Under each rotor of a toy quadcopter this part covers the gear mesh, and it takes the first touch if the aircraft rolls over on landing. Measure from the rotor axis and the pod's underside, x outward. A deck stands out 3 mm below the underside, rounded at 13.35 mm radius about the rotor axis and 7.3 mm about the motor axis at x -14.6. The wheel has a 12.8 mm radius and five 6.4 mm holes, 7 mm from its axis, and reaches 5.1 mm down, its hub 5.8 mm, the pinion 5.6 mm and the 1 mm motor shaft 7.1 mm. Bosses for 1.7 mm screws stand at x 17.8 and -29, behind the 0.9 mm floors of recesses 1.2 mm deep and 4.9 mm wide, and may lie 0.25 mm off along x. Ground is 42.5 mm down, and 15 mm above it must stay free. Grass and dust are about; 400,000 are made yearly.

One moulding does both jobs. A drop-shaped ABS cup with 0.9 mm walls fits round the deck with 0.1 mm play, so the deck centres it. Two ears, 1.2 mm thick, lie flush in the recesses and take the screws. A 2.6 mm hole in the 1 mm floor gives room to the end of the motor shaft.

The foot narrows to a rounded tip 24.3 mm below the pod, which leaves 18 mm to the ground. It consists of three solid fins that meet on its axis, 1.4 mm thick at the floor and 0.8 mm at the tip. They weigh far less than a solid cone, and the mould forms them from below, so no slide is needed. The floor may sink a little over their roots, inside the cup, where it does no harm.

Three legs with a hollow between them, formed from above by the mould's core, would need no slide either, but they leave an opening of about 14 mm in the floor. At the floor such legs stand about 10 mm apart, so a fingertip or grass gets in to the wheel, whose 6.4 mm holes can nip a finger against the opening's edge. So the 1 mm floor is closed there, and clears the wheel's hub by 0.4 mm. The one hole left in it, for the motor shaft, is too small for a fingertip.

The model, in CadQuery:

```python
"""Gear cover. The rotor axis is z and x points outward; the pod's underside is at z = -3 (ARM_FLOOR), not at 0."""

import math
import cadquery as cq

WALL = 0.9
CORNER_R, ROOT_R = WALL / 2, 0.25  # inside the cup and at the foot's roots, and at the ears' roots
POD_CLEAR_D = 2.2
ARM_FLOOR = -3
POD_SCREWS = [(17.8, 0), (-29, 0)]
MOTOR_X = -14.6
DECK_Z = -6  # underside of the gear deck
DECK_R, DECK_TAIL_R = 13.35, 7.3
COVER_WALL, COVER_PLAY, COVER_EAR_T, COVER_EAR_R = WALL, 0.1, 1.2, 2.2
EAR_Z, EAR_ROOTS = ARM_FLOOR + COVER_EAR_T, (15.7, -24.4)  # the ears lie flush in the pod's underside
EAR_ROOT_DRAFT = 2
COVER_Z, COVER_FLOOR = -10.2, 1.0
COVER = [(0, ARM_FLOOR), (0.1, -8.6), (1.9, COVER_Z)]  # inset and z
FOOT_X, FOOT_R = -2.5, 8.8
FOOT_TIP_Z, FOOT_TIP_R = -27.3, 2.6
FOOT_FINS, FOOT_FIN_W = 3, (1.4, 0.8)  # at the root and at the tip; solid, so that the floor stays closed under the wheel


def polar(r, angle):
    return r * math.cos(math.radians(angle)), r * math.sin(math.radians(angle))


def inset(points, by):
    """A chain of points moved to its left, with mitred corners."""
    ways = [(cq.Vector(b) - cq.Vector(a)).normalized() for a, b in zip(points, points[1:])]
    normals = [cq.Vector(-way.y, way.x) for way in ways]
    pairs = zip([normals[0], *normals], [*normals, normals[-1]])
    return [(cq.Vector(p) + (a + b) * (by / (1 + a.dot(b)))).toTuple()[:2] for p, (a, b) in zip(points, pairs)]


def teardrop(r, tail_r, rows):
    """A solid round the gear (radius r) and the pinion (tail_r), through rows of inset and z."""
    slant = math.degrees(math.acos((r - tail_r) / MOTOR_X))
    outlines = []
    for less, z in rows:
        (ax, ay), (bx, by) = polar(r - less, slant), polar(tail_r - less, slant)
        outline = (
            cq.Workplane("XY", origin=(0, 0, z))
            .moveTo(ax, -ay)
            .threePointArc((r - less, 0), (ax, ay))
            .lineTo(MOTOR_X + bx, by)
            .threePointArc((MOTOR_X - tail_r + less, 0), (MOTOR_X + bx, -by))
            .close()
        )
        outlines.append(outline.val())
    return cq.Workplane(obj=cq.Solid.makeLoft(outlines, True))


def belly_rows(rows, wall):
    """Rows of inset and z of a flat-bottomed dish, a wall further in."""
    return inset([*rows, (rows[-1][0] + 5, rows[-1][1])], wall)[:-1]


def cover_body(wall):
    rows = belly_rows(COVER, wall)
    more = COVER_PLAY + COVER_WALL
    return teardrop(DECK_R + more, DECK_TAIL_R + more, [(rows[0][0], ARM_FLOOR), *rows[1:]])


def star(w):
    """The fins' section, with fins w wide and rounded corners between them."""
    reach = FOOT_R + 1
    tip_r, half = math.hypot(reach, w / 2), math.degrees(math.atan2(w / 2, reach))
    step = 360 / FOOT_FINS
    points = []
    for i in range(FOOT_FINS):
        points += [
            polar(tip_r, i * step - half),
            polar(tip_r, i * step + half),
            polar(w / 2 / math.sin(math.radians(step / 2)), (i + 0.5) * step),
        ]
    return (
        cq.Sketch()
        .polygon([*points, points[0]])
        .vertices(cq.selectors.BoxSelector((-2, -2, -1), (2, 2, 1)))
        .fillet(1.2)
    )


fins = (
    cq.Workplane("XY")
    .placeSketch(
        star(FOOT_FIN_W[0]).moved(cq.Location(cq.Vector(0, 0, COVER_Z + 0.5))),
        star(FOOT_FIN_W[1]).moved(cq.Location(cq.Vector(0, 0, FOOT_TIP_Z - 0.5))),
    )
    .loft()
)

foot = (
    cq.Workplane("XZ")
    .polyline([(0, FOOT_TIP_Z), (FOOT_TIP_R, FOOT_TIP_Z), (FOOT_R, COVER_Z), (0, COVER_Z)])
    .close()
    .revolve(360, (0, 0, 0), (0, 1, 0))
    .edges("<Z")
    .fillet(2.4)
    .intersect(fins)
)

below_floor = cq.Workplane("XY", origin=(0, 0, COVER_Z + COVER_FLOOR)).rect(100, 100).extrude(-5)
room = (
    cover_body(COVER_WALL)
    .cut(below_floor)
    .edges()
    .filter(lambda e: e.Center().z < DECK_Z and abs(e.startPoint().z - e.endPoint().z) < 0.001)
    .fillet(CORNER_R)
    .union(teardrop(DECK_R + COVER_PLAY, DECK_TAIL_R + COVER_PLAY, [(-0.05, ARM_FLOOR), (-0.15, EAR_Z)]))
)

ears = (
    cq.Workplane("XY", origin=(0, 0, ARM_FLOOR))
    .moveTo((POD_SCREWS[0][0] + POD_SCREWS[1][0]) / 2, 0)
    .slot2D(POD_SCREWS[0][0] - POD_SCREWS[1][0] + 2 * COVER_EAR_R, 2 * COVER_EAR_R)
    .pushPoints(POD_SCREWS)
    .circle(POD_CLEAR_D / 2)
    .extrude(COVER_EAR_T)
)

more = COVER_EAR_T * math.tan(math.radians(EAR_ROOT_DRAFT))
ear_roots = (
    cq.Workplane(cq.Plane((sum(EAR_ROOTS) / 2, 0, ARM_FLOOR), (1, 0, 0), (0, 0, -1)))
    .rect(EAR_ROOTS[0] - EAR_ROOTS[1] + 2 * more, 2 * COVER_EAR_R - 0.2 + 2 * more)
    .extrude(COVER_EAR_T, taper=EAR_ROOT_DRAFT)
)

cover = cover_body(0).union(ears).union(ear_roots)

# where the ears meet their roots, and the roots meet the cup
corners = [
    (EAR_ROOTS[0], 0, ARM_FLOOR),
    (EAR_ROOTS[1], 0, ARM_FLOOR),
    (DECK_R + COVER_PLAY + COVER_WALL, 0, ARM_FLOOR - COVER_EAR_T),
    (MOTOR_X - DECK_TAIL_R - COVER_PLAY - COVER_WALL, 0, ARM_FLOOR - COVER_EAR_T),
]
cover = cover.newObject(
    [cover.edges(cq.selectors.NearestToPointSelector(p)).val() for p in corners]
).fillet(ROOT_R)

# the foot's outline on the cup's underside
reach = FOOT_R + 0.5
cover = (
    cover.union(foot.translate((FOOT_X, 0, 0)))
    .edges(
        cq.selectors.BoxSelector(
            (FOOT_X - reach, -reach, COVER_Z - 0.1),
            (FOOT_X + reach, reach, COVER_Z + 0.1),
            boundingbox=True,
        )
    )
    .fillet(CORNER_R)
)

motor_hole = cq.Workplane("XY", origin=(MOTOR_X, 0, COVER_Z - 1)).circle(2.6 / 2).extrude(3)

result = cover.cut(room).cut(motor_hole)
```
